An antenna cradle tilts between two upright arms. One drawing should serve both sides; 80 a year.

Datum is the tilt axis on the arm's inner face, with y up.
- Foot: it stands against the end of a plate, 92 mm wide and 14 mm thick, whose middle is at y = -239. Both arms' bores must line up again after removal.
- Bearing housing: 40 mm spigot, 10 mm long, flush with the inner face. Its flange is 62 mm across, with four M4 screws at radius 27 mm, at 45°.
- Drive bracket outside: four M4 screws, 81 mm wide by 30 mm high, centred at y = -124.1.
- Two stop buffers inside, M5, at radius 38 mm, 66.8° either side of upright.
- Two switch plates inside, M3, at x = ±26.4, y = -40.5 and x = ±22.6, y = -46.4.

The belt between housing and bracket pulls 314 N, centred 32.5 mm out from the inner face. A buffer takes 495 N. Keep it light.

Every part screwed to it sits on one of two parallel faces, so the arm is a flat plate: 6061-T6, 10 mm thick to match the housing's spigot, milled and anodised with the seats left bare. All holes for both sides are in each arm, which makes one piece of two.

It is 92 mm wide, like the plate at its foot, and ends in a 46 mm radius round the axis. Three windows, 64 mm wide, take out weight and leave 14 mm strips at the edges, where the drive bracket's screws also fit.

The belt's pull bends these strips, as it acts 27.5 mm from the arm's middle plane: 314 × 27.5 / (2 × 14 × 10² / 6) = 19 MPa, before belt preload. That is low for this alloy.

At the foot, three M5 screws clamp it and two 4 mm dowels place it. One dowel has a round hole, the other a 5.5 mm long slot, so small errors in their distance don't jam the joint.

The model, in build123d:

```python
"""Yoke arm."""

from functools import cache
from math import asin, cos, degrees, pi, radians, sin, sqrt
from build123d import *

CLEAR = {2: 2.4, 3: 3.4, 4: 4.5, 5: 5.5, 6: 6.6, 8: 9}
SLIP = 0.04
LEAD = 0.3  # lead-in of the milled bore
DOWEL = 4
TRIPOD_H = 750
FLOOR_T = 12
DRUM_Z = TRIPOD_H + FLOOR_T
PEDESTAL_H = 110
ROLLER_SUNK = 2
DRIVE_PLATE_Z = DRUM_Z + PEDESTAL_H
SPINDLE_Z = DRIVE_PLATE_Z - ROLLER_SUNK
SPINDLE_HEAD_H = 14
PULLEY_Z, PULLEY_HUB_H = SPINDLE_Z + SPINDLE_HEAD_H, 20
BELT_PITCH = 5
EL_TEETH = (24, 72)
EL_BELT = 500
ENCODER_SCREW_R = 27
YOKE_Z = PULLEY_Z + PULLEY_HUB_H
YOKE_T = 14
AXIS_Z, ARM_R, ARM_T = 1150, 46, 10
ARM_L = AXIS_Z - YOKE_Z
ARM_SCREWS, ARM_DOWELS, ARM_SLOT = (-37, 0, 37), (-15, 15), (DOWEL + 1.5, DOWEL + SLIP)  # the second dowel lies in a slot, which takes up the scatter of their distance
ARM_WINDOW_W, ARM_WINDOWS = 64, ((48, 47), (102, 47), (163, 40))  # each one's middle above the foot, and its height
HOUSING_D = 40
SADDLE_HOLES = (81, 30)
ELEVATION, OVERRUN = 90, 5  # the range; the buffers stand so many degrees beyond its ends
FINGER_W = 10
BUFFER_R = 38
BUFFER_D = 12
BUFFER_ANGLE = ELEVATION / 2 + OVERRUN + degrees(asin((FINGER_W + BUFFER_D) / 2 / BUFFER_R))
SWITCH_ANGLE = 57.5  # each switch trips 2 degrees beyond its end of the range, and is pressed 0.7 further at the buffer
SWITCH_R = 44
SWITCH_Y = -6
SWITCH_HOLES = 9.5
SWITCH_SLOTS = (-20, -27)
DOWN = (Align.CENTER, Align.CENTER, Align.MAX)
CUT = Mode.SUBTRACT


def spot(x, y, z, way=(0, 0, 1)):
    """A place on a face; its z axis points out of the work."""
    return Plane((x, y, z), z_dir=way).location


def polar(r, angle):
    return r * cos(radians(angle)), r * sin(radians(angle))


def circle_of(count, r, z=0, start=0, way=(0, 0, 1)):
    return [spot(*polar(r, start + 360 * k / count), z, way) for k in range(count)]


def corners_of(w, h, z=0, way=(0, 0, 1)):
    return [spot(sx * w / 2, sy * h / 2, z, way) for sx, sy in ((1, 1), (-1, 1), (-1, -1), (1, -1))]


def on(frames, places):
    """Every place in every frame."""
    frames, places = ([x] if isinstance(x, Location) else x for x in (frames, places))
    return [frame * place for frame in frames for place in places]


def drill(places, d, depth):
    with Locations(*places):
        Cylinder(d / 2, depth, align=DOWN, mode=CUT)


def bore(places, d, depth):
    """A seat with a lead-in."""
    drill(places, d, depth)
    with Locations(*places):
        Cone(d / 2 - LEAD, d / 2 + LEAD, 2 * LEAD, align=DOWN, mode=CUT)


def pitch_d(teeth):
    return teeth * BELT_PITCH / pi


def centres(teeth, belt):
    """The distance of two pulleys that a stock belt gives."""
    small, large = map(pitch_d, teeth)
    free = belt - pi * (small + large) / 2
    return round((free + sqrt(free**2 - 2 * (large - small) ** 2)) / 4, 1)


EL_CENTRES = centres(EL_TEETH, EL_BELT)
BELOW = (0, 0, -1)
ENCODER_SCREWS = circle_of(4, ENCODER_SCREW_R, start=45)
BUFFER_SEATS = [spot(*polar(BUFFER_R, 90 + side * BUFFER_ANGLE), 0, BELOW) for side in (-1, 1)]
SWITCH_SEATS = [Rot(0, 0, 270 + side * SWITCH_ANGLE) * Rot(90 - 90 * side, 0, 0) for side in (-1, 1)]  # the first switch is turned over
SWITCH_HOLE_YS = (SWITCH_Y - SWITCH_HOLES / 2, SWITCH_Y + SWITCH_HOLES / 2)
SWITCH_SCREWS, SWITCH_PLATE_SCREWS = ([spot(*tuple((seat * Pos(SWITCH_R, y, 0)).position), BELOW) for seat in SWITCH_SEATS for y in ys] for ys in (SWITCH_HOLE_YS, SWITCH_SLOTS))


def lifted(places, z):
    return on(Pos(0, 0, z), places)


ARM_FOOT_SCREWS = [spot(x, YOKE_T / 2 - ARM_L, ARM_T) for x in ARM_SCREWS]
ARM_FOOT_DOWELS = [spot(x, YOKE_T / 2 - ARM_L, ARM_T) for x in ARM_DOWELS]
SADDLE_SCREWS = corners_of(*SADDLE_HOLES)


@cache
def make_yoke_arm():
    """Both arms are alike. Origin on the elevation axis, on the inner face; y points up."""
    with BuildPart() as arm:
        with BuildSketch():
            Circle(ARM_R)
            Rectangle(2 * ARM_R, ARM_L, align=(Align.CENTER, Align.MAX))
            for y, high in ARM_WINDOWS:
                with Locations((0, y - ARM_L)):
                    RectangleRounded(ARM_WINDOW_W, high, 12, mode=CUT)
        extrude(amount=ARM_T)
        bore([spot(0, 0, ARM_T)], HOUSING_D, ARM_T)
        drill(lifted(ENCODER_SCREWS, ARM_T) + on(Pos(0, -EL_CENTRES, ARM_T), SADDLE_SCREWS), 4, ARM_T)
        drill(ARM_FOOT_SCREWS, CLEAR[5], ARM_T)
        drill(ARM_FOOT_DOWELS[:1], DOWEL, ARM_T)
        with BuildSketch(ARM_FOOT_DOWELS[1]):
            SlotOverall(*ARM_SLOT)
        extrude(amount=-ARM_T, mode=CUT)
        drill(BUFFER_SEATS, 5, ARM_T)
        drill(SWITCH_PLATE_SCREWS, 3, ARM_T)
    return arm.part


result = make_yoke_arm()
```
